- Main shell of a one-sided wheel leg on a robot. Datum: the axle's line at the leg's inner face; "out" is toward the wheel.
- Inner face: a bearing with four M14 on a 102 mm square. The axle, 50 mm thick, is raised into place from below.
- A 96 mm pinion passes through 301 mm above the axle, and its drive slides from 2 mm down to 16 mm up. The drive's four M10 sit 64 mm to each side, 112 and 152 mm up. All eight bolts go into DIN 929 weld nuts inside the column.
- A wall closes the column, its outer face 108 mm out.
- Head plate: underside 487 mm up, 370 mm wide, centred 35 mm to the right as seen looking out, reaching 368 mm out.
- Tyre: radius 350 mm, middle 278 mm out. Its load is 5.3 kN.
- Chain guard: M4 screws in both sides, 57 mm out, 50 mm below and 5 mm above the axle. The chain should be visible with the guard off.
- 40 a year.

The wheel load bends the column with 5.3 kN × 0.224 m = 1.2 kN m, so I want a closed box with few seams. One 4 mm S355 sheet, laser-cut and folded twice, gives the inner wall and both cheeks. The bends have a 6 mm inside radius.

The wall is 370 mm wide and 557 mm high. Each cheek is an L: 108 mm deep down the column, and 308 mm at the top, where it runs out over the tyre. That arm's lower edge is 385 mm above the axle, 35 mm clear of the tread, with a 12 mm radius in the corner. Our brake can't fold the cheeks any deeper, so another piece closes the last 60 mm.

A 56 mm slot, open at the foot, lets the axle in. The pinion's opening is 104 mm wide and lengthened by 18 mm for the drive's travel. Each cheek has a 24 × 125 mm slot to look at the chain.

The bolt holes are sized for the weld nuts: 17 mm for the M14 and 12.7 mm for the M10. The nuts' collars measure 16.8 and 12.5 mm, so they can't enter the usual clearance holes of 15.5 and 11 mm.

CAD program (build123d, mm):

```python
"""Leg channel B."""

from build123d import *

TYRE_R = 350
AXLE_Z = TYRE_R
SIDES = (1, -1)
CLEAR = {3: 3.4, 4: 4.5, 5: 5.5, 6: 6.6, 8: 9, 10: 11, 12: 13.5, 14: 15.5}  # clearance holes, ISO 273
NUT_HOLE = {10: 12.7, 14: 17}  # holes for the collars of weld nuts, DIN 929
HEAD_TOP, HEAD_LOW, HEAD_OUT, LEG_HALF = 845, 735, 90, 185
COLUMN_IN, COLUMN_OUT, FOOT_Z = -278, -170, 280  # leaves 28 between the tyre's lugs and the column
LEG_SHIFT = 35  # a leg's middle lies this much nearer the robot's middle than its axle
LEG_T = 4
LEG_R = 6
HEAD_T = 8
HEAD_UNDER = HEAD_TOP - HEAD_T
NOSE_RETURN = 60  # the nose wraps round to the cheeks, which the brake can't fold any longer
CHAIN_SLOT, CHAIN_SLOT_Z = (24, 125), 442
AXLE_SLOT = 56
PINION_HOLE_D = 104
TAKE_UP = (-2, 16)  # the shelf slides so far up the leg: from a slack new chain to 2.8% of wear
EAR_Y = 64
EAR_BOLT_Z = (-30, -70)
GUARD_U = COLUMN_IN + 57
GUARD_SCREW_Z = (300, 355)
DRIVE = dict(offset=75, half=86, foot=119, width=112, inlet=112, bore=28, quill=45, quill_l=120, key=(8, 7),
             face=130, spigot=110, circle=145, shaft=22, body=128, length=335, ratio=25)  # size 075
CHAIN_SPAN = 301
PINION_Z = AXLE_Z + CHAIN_SPAN
SHELF_Z = PINION_Z - DRIVE["foot"]
UCF_BOLTS = 102


def outline(points, radii=0, plane=Plane.XY):
    """A polygon on a plane; radii rounds its corners, all alike or one by one."""
    with BuildSketch() as shape:
        Polygon(*points, align=None)
        for point, r in zip(points, radii if isinstance(radii, list) else [radii] * len(points)):
            if r:
                fillet(shape.vertices().sort_by_distance((*point, 0))[0], r)
    return plane * shape.sketch


def inset(line, t):
    """The line that runs t to the left of an open polyline."""
    ways = [(Vector(b) - Vector(a)).normalized() for a, b in zip(line, line[1:])]
    left = [Vector(-w.Y, w.X) for w in ways]
    moved = [Vector(p) + (m + n) * (t / (1 + m.dot(n))) for p, m, n in zip(line, left[:1] + left, left + left[-1:])]
    return [(p.X, p.Y) for p in moved]


def folded(line, t, r, plane=Plane.XY):
    """The section of a folded sheet whose outside follows a line that turns left; r: the inside radii."""
    inner = r if isinstance(r, list) else [r] * (len(line) - 2)
    return outline(line + inset(line, t)[::-1], [0, *(v + t for v in inner), 0, 0, *inner[::-1], 0], plane)


def u_section(width, height, t, r, plane):
    """A folded U that stands on the plane's x axis."""
    return folded([(-width / 2, height), (-width / 2, 0), (width / 2, 0), (width / 2, height)], t, r, plane)


def grid_of(length, width):
    return [(x * length / 2, y * width / 2) for x in SIDES for y in SIDES]


def axle_cutouts():
    """In a column wall, about the axle: the slot through which the axle is raised, and the bearing's bolt holes."""
    with BuildSketch() as cut:
        Circle(AXLE_SLOT / 2)
        Rectangle(AXLE_SLOT, AXLE_Z - FOOT_Z, align=(Align.CENTER, Align.MAX))
        with Locations(*grid_of(UCF_BOLTS, UCF_BOLTS)):
            Circle(NUT_HOLE[14] / 2)
    return cut.sketch


EAR_BOLTS = [(side * EAR_Y, SHELF_Z + z) for side in SIDES for z in EAR_BOLT_Z]
TAKE_UP_MID, TAKE_UP_L = sum(TAKE_UP) / 2, TAKE_UP[1] - TAKE_UP[0]


def make_leg_channel_a():
    """The mirror image of channel B: the inner wall with both L-shaped cheeks. Its origin lies on the leg's inner face, at the axle; x runs out and z up."""
    reach, column, foot, top, low = HEAD_OUT - NOSE_RETURN - COLUMN_IN, COLUMN_OUT - COLUMN_IN, FOOT_Z - AXLE_Z, HEAD_UNDER - AXLE_Z, HEAD_LOW - AXLE_Z
    with BuildPart() as channel:
        extrude(u_section(2 * LEG_HALF, reach, LEG_T, LEG_R, Plane((0, LEG_SHIFT, foot), x_dir=(0, -1, 0), z_dir=(0, 0, 1))), top - foot)
        extrude(outline([(column, foot), (reach, foot), (reach, low), (column, low)], [0, 0, 0, 12], Plane.XZ), 2 * LEG_HALF, both=True, mode=Mode.SUBTRACT)
        with BuildSketch(Plane.XZ):
            with Locations((column / 2, CHAIN_SLOT_Z - AXLE_Z)):
                SlotOverall(*CHAIN_SLOT[::-1], rotation=90)
            with Locations(*[(GUARD_U - COLUMN_IN, z - AXLE_Z) for z in GUARD_SCREW_Z]):
                Circle(CLEAR[5] / 2)
        extrude(amount=2 * LEG_HALF, both=True, mode=Mode.SUBTRACT)
        with BuildSketch(Plane.YZ):
            add(axle_cutouts())
            with Locations((0, CHAIN_SPAN + TAKE_UP_MID)):
                SlotCenterToCenter(TAKE_UP_L, PINION_HOLE_D, rotation=90)
            with Locations(*[(y, z - AXLE_Z) for y, z in EAR_BOLTS]):
                Circle(NUT_HOLE[10] / 2)
        extrude(amount=LEG_T, mode=Mode.SUBTRACT)
    return channel.part


with BuildPart() as channel:
    add(make_leg_channel_a())
    mirror(about=Plane.XZ, mode=Mode.REPLACE)

result = channel.part
```
